Finger grip for the loose key of a wind-up toy; 50,000 a year.

- It is welded to a square tube, 4.55 mm outside, whose end is a fork: two opposite notches, 0.85 mm wide and 2.5 mm deep, in line with the tube's axis.
- Finger and thumb turn it with up to 64 N mm, several times at each use, so it has to be comfortable at that torque.
- The toy's nearest part lies 3.7 mm behind the bottom of the notches. The grip turns past it and must not reach back that far.
- The key is on show beside the toy and should look like a traditional clockwork key.
- Plated together with the tube after welding.

The notches ask for a flat plate, so the grip is stamped from 0.8 mm DC01, which slides into 0.85 mm with little shake. It starts 4.55 mm wide at the bottom of the notches, flush with the tube, and widens forward from there. Nothing reaches back toward the toy.

The shape is the old two-lobed one. The lobes are 9.6 mm across and 14 mm apart, so each finger pushes 64/14 = 4.6 N on a broad round pad. Each has a 3 mm hole, as clockwork keys traditionally do.

The plate bends most where it leaves the tube's side. There 4.6 N acts at a lever of 4.7 mm. Even if only the 2.5 mm length held in the fork bore it, at 0.8 mm thick, that is about 81 MPa, well below what DC01 bears. The web between the lobes is kept solid for this. Zinc goes on after welding.

The model, in build123d:

```python
"""Key bow."""

from build123d import *

SQUARE = 2.8
KEY_T = 0.8
KEY_PLAY = 0.15
LOBE_D, LOBE_PITCH, LOBE_AT, LOBE_HOLE_D = 9.6, 14, 6.5, 3
SOCKET = SQUARE + KEY_PLAY

neck, lobe = SOCKET / 2 + KEY_T, LOBE_PITCH / 2
with BuildPart() as bow:
    with BuildSketch():
        Polygon((0, -neck), (LOBE_AT - 4, -lobe - 1), (LOBE_AT + 3, -lobe), (LOBE_AT + 3, lobe), (LOBE_AT - 4, lobe + 1), (0, neck), align=None)
        with Locations((LOBE_AT, lobe), (LOBE_AT, -lobe)):
            Circle(LOBE_D / 2)
            Circle(LOBE_HOLE_D / 2, mode=Mode.SUBTRACT)
    extrude(amount=KEY_T)

result = bow.part
```
